The inertial unit of a small drone reads false motion when motor and bearing buzz reaches it through the circuit board. Design the piece that carries it on the board.

- Inertial unit: 12 x 12 x 2.5 mm, 2.5 g, flat underside.
- It stands on a flat circuit board. The next board is 7 mm above, and at least 1.5 mm must stay free over the unit.
- Vibration above 500 Hz must be reduced.
- The unit must stay square to the board and need no screws.
- 0 to 40 °C outside the hull. Inside, the board runs warmer: a 2 W video processor sits on its other side, right under the unit.
- 50,000 a year.

A light unit needs a very soft support. With 7 mm between the boards, 2.5 mm for the unit and 1.5 mm kept free, up to 3 mm remain. I use 2 mm of soft foam, which leaves 2.5 mm above the unit.

With a foam modulus of about 0.05 MPa, the stiffness under the unit is 0.05 x 144 / 2 = 3.6 N/mm. A mass of 2.5 g on that resonates near 190 Hz, so isolation starts at about 270 Hz, well below 500. Near 190 Hz the pad can amplify, so the foam grade has to be tested on a running aircraft.

The pad is 13 mm square, half a millimetre larger than the unit all round, so a slightly misplaced unit still rests fully on it. Corners are rounded to 1 mm. It is die-cut from self-adhesive sheet, which sticks to board and unit without fasteners. The processor warms the pad through the board, so foam and adhesive must be of a grade for at least 80 °C.

CAD program (CadQuery, mm):

```python
"""Gyro pad."""

import cadquery as cq


def slab(length, width, height, radius=0):
    """A block that stands on z = 0."""
    block = cq.Workplane("XY").box(length, width, height, centered=(True, True, False))
    return block.edges("|Z").fillet(radius) if radius else block


GYRO_PAD = (13, 13, 2, 1)

result = slab(*GYRO_PAD)
```
